Please design the pad that keeps a strapped battery from sliding on the top deck of a small quadcopter. There is one on each side of the centreline, 4,000 a year in all.

Coordinates are in mm from the centre of the craft's board stack, X toward the tail. The pad is centred at (-4.5, 7.1) and turned 2° toward the centreline at the tail; the other side is a mirror image. It must stay on solid deck between these openings:

- a strap slot whose inner edge runs from (-10.4, 9.5) to (6.2, 8.8)
- windows that reach out to Y = 4.3
- a slanted slot 1.5 wide, with round ends centred at (-22.8, 6.7) and (-20.8, 3.9)

The deck's edge runs from (12.1, 10.7) to (14.6, 4). The battery weighs up to 50 g and lands at up to 10 g. It is changed after every flight, outdoors.

Grip against a smooth battery calls for rubber, and EPDM stands up to weather. The pad is cut on a steel-rule die from 1 mm self-adhesive sheet, so it needs no separate glue.

The openings decide the outline. A width of 3.5 mm leaves about 0.3 mm to the strap slot at the closest point. The length of 35 mm uses nearly all the solid deck between the slanted slot and the deck's edge. The ends are full half-rounds: a square corner would hang over the slanted slot, while the round one clears it by about 0.1 mm, so the strip must be placed with care. Round ends also give no corner to peel when the battery is pulled off.

Two strips give about 240 mm² of contact. At 5 N from a 10 g landing, that is only 0.02 MPa. The shape is symmetric, so one die serves both sides.

CAD program (build123d, mm):

```python
"""Battery strip, drawn about its own centre with its length along X, before the 2° turn."""

from build123d import *

STRIP_L, STRIP_W, STRIP_T = 35, 3.5, 1

with BuildPart() as strip:
    with BuildSketch():
        SlotOverall(STRIP_L, STRIP_W)
    extrude(amount=STRIP_T)

result = strip.part
```
